Two of these lie back to back in a greased, anodised 20 H8 bore, and air between them drives each one out against a gripper jaw. Measure everything from the plane where they meet.

A 1.5 mm air inlet opens on that plane and must never be covered. A piston may come home up to 0.85 mm past it. The bore is unbroken for 10.3 mm each side, and the seal must stay inside that length over the 5.8 mm working stroke. An off-centre sprue can let one piston out further, to 6.6 mm. The seal is a bought lip ring, 20 × 14 × 2.25 mm, lips towards the air.

The jaw's rounded nose rubs on a hardened disc, 11.04 mm across and 2 mm thick, carried by the piston with its outer face at 9.5 mm. Under load the nose stays within about 0.7 mm of the axis on usual sprues, but may be up to 3 mm off on the thickest. Peak force is 251 N at 8 bar. We need 2,000 a year.

Everything here is round about one axis, so I turn it from 7075 bar, with skirt, groove and recess cut in one chucking to keep them concentric. Hard anodising lets it run directly in the bore without a guide ring.

The seal's groove is 14 mm across and runs from 1.6 to 4.1 mm. Pressure holds the ring against the outer side, which puts its lips at 1.85 mm. Even 0.85 mm past the middle they stay 1.0 mm out, clear of the inlet's 0.75 mm radius. After 5.8 mm of stroke the ring ends at 9.9 mm, still in unbroken bore. At 6.6 mm, on an off-centre sprue, its heel reaches 10.7 mm and stands 0.4 mm past that length, but the lips that seal are at 8.45 mm, well inside it.

A 6 mm boss, 0.4 mm high, meets its twin and keeps the air space open. The disc is pressed into an 11 mm recess, 1.5 mm deep, and stands 0.5 mm above the rim, so the jaw's nose touches only hard steel.

The model, in FreeCAD:

```python
"""Piston."""

import FreeCAD as App
import Part
from FreeCAD import Vector

lead_in = 0.3  # on both ends of the skirt and the recess's mouth
bore_d = 20
piston_play, piston_rim, thrust_d, piston_len = 0.1, 9, 11, 9.5
thrust_t = 2
stop_d, stop_h = 6, 0.4  # keeps the inlet open
groove_d, groove_from, groove_w = 14, 1.6, 2.5  # for a 20 x 14 lip seal


def piston_profile():
    """Radius and height, from the stop boss to the outer face."""
    r, groove_to = (bore_d - piston_play) / 2, groove_from + groove_w
    return [(stop_d / 2, 0), (stop_d / 2 + stop_h, stop_h), (r - lead_in, stop_h), (r, stop_h + lead_in),
            (r, groove_from), (groove_d / 2, groove_from), (groove_d / 2, groove_to), (r, groove_to),
            (r, piston_rim - lead_in), (r - lead_in, piston_rim)]


recess_floor = piston_len - thrust_t
recess = [(thrust_d / 2 + lead_in, piston_rim), (thrust_d / 2, piston_rim - lead_in),
          (thrust_d / 2, recess_floor), (0, recess_floor)]

points = [Vector(x, 0, z) for x, z in [(0, 0), *piston_profile(), *recess, (0, 0)]]
piston = Part.Face(Part.makePolygon(points)).revolve(Vector(0, 0, 0), Vector(0, 0, 1), 360)

result = piston
Part.show(result)
```
